- Job: carries one toothed drive pulley of a gantry and takes its torque from a coupling.
- Datum: middle of the pulley, positive toward the coupling.
- Pulley: aluminium, bore 12, hub from −10.3 to +9.3, with a keyway for a 4 mm key. It must not creep when the torque reverses.
- Bearings: two 6001, bore 12, 8 wide, against the hub at −10.3 and from +10.3 outward.
- Coupling: clamp hub, bore 12, from +31 to +51; nothing may project beyond +51.
- A sealing cap closes the other end at −22.5.
- The pulley already lies between its bearing seats when the shaft is pushed in from the coupling side.
- Load: up to 16 N m reversing, and up to 1,800 N from the belt at the pulley, when its short run pulls.
- 200 a year, dry indoor air.

The bores fix the diameter at 12 mm, so I check its strength. With bearing centres 28.6 mm apart, 1,800 N gives 1,800 × 28.6/4 = 12.9 N m. At the keyed section, with a modulus of about 132 mm³, that is 98 MPa, or about 135 MPa together with the torque's shear, which C45 carries. The shaft stays at nominally 12 mm throughout and needs no turned shoulder.

It is 72 mm long, from −21 to +51. A circlip groove at +9.75 provides the shoulder: the ring stops the pulley on one side and the bearing on the other.

Only the length from −5 to the groove is ground to 12.035 mm. The leading end therefore slides through the pulley, and the press fit begins near the end of the stroke. This fit takes the reversals, and a 16 mm keyway backs it up. The coupling clamps on plain shaft.

Grooves are turned, the keyway is milled, and grinding comes last so that the seats are true.

The model, in build123d:

```python
"""Stub shaft."""

from build123d import *

LEAD_IN = 0.5
BASE_X = 145  # from the middle of the gantry to the middle of the pulley
SHAFT_D = 12
HUB_W = 20.6
B6001 = (12, 28, 8)
SHAFT_CLIP_D = 11.5
SHAFT_CLIP_SLOT = 1.1
CLIP_X = HUB_W / 2 + B6001[2]
SHAFT_TAIL = 21
KEY_L = 16
PULLEY_SEAT_D, PULLEY_SEAT_START = SHAFT_D + 0.035, -5  # u6: the press fit carries the reversing torque, and the key backs it up
KEYS = {10: (3, 1.8, 1.4), 12: (4, 2.5, 1.8), 14: (5, 3, 2.3)}  # DIN 6885: width, depth in shaft, in hub
COUPLING_GAP = 12
X_COUPLING_X = -88
ON_PLANE = (Align.CENTER, Align.CENTER, Align.MIN)


def key_shape(d, z):
    """A round-ended key as it lies in a shaft along z, on the side of +x."""
    width, deep, _ = KEYS[d]
    with BuildPart() as key:
        with BuildSketch(Plane.YZ.offset(d / 2 - deep)):
            with Locations((0, z)):
                SlotOverall(KEY_L, width, rotation=90)
        extrude(amount=width)
    return key.part


def shaft_groove(z, d, root, width=SHAFT_CLIP_SLOT):
    with BuildSketch(Plane.XY.offset(z - width / 2)) as groove:
        Circle(d / 2 + 1)
        Circle(root / 2, mode=Mode.SUBTRACT)
    extrude(groove.sketch, amount=width, mode=Mode.SUBTRACT)


SHAFT_CLIP_Z = HUB_W / 2 - SHAFT_CLIP_SLOT / 2
SHAFT_STEPS = (-CLIP_X - LEAD_IN, PULLEY_SEAT_START, SHAFT_CLIP_Z)
STUB_SHAFT_Z = (-SHAFT_TAIL, BASE_X + X_COUPLING_X - COUPLING_GAP / 2)
ends = STUB_SHAFT_Z
keys = [0]
tail_d = SHAFT_D

steps = (ends[0], *SHAFT_STEPS, ends[1])
with BuildPart() as shaft:
    for d, start, end in zip((tail_d, SHAFT_D, PULLEY_SEAT_D, SHAFT_D), steps, steps[1:]):
        with Locations((0, 0, start)):
            Cylinder(d / 2, end - start, align=ON_PLANE)
    rims = shaft.edges().filter_by(GeomType.CIRCLE).sort_by(Axis.Z)
    chamfer([rims[0], rims[-1]], LEAD_IN)
    shaft_groove(SHAFT_CLIP_Z, SHAFT_D, SHAFT_CLIP_D)
    for z in keys:
        add(key_shape(SHAFT_D, z), mode=Mode.SUBTRACT)

result = shaft.part
```
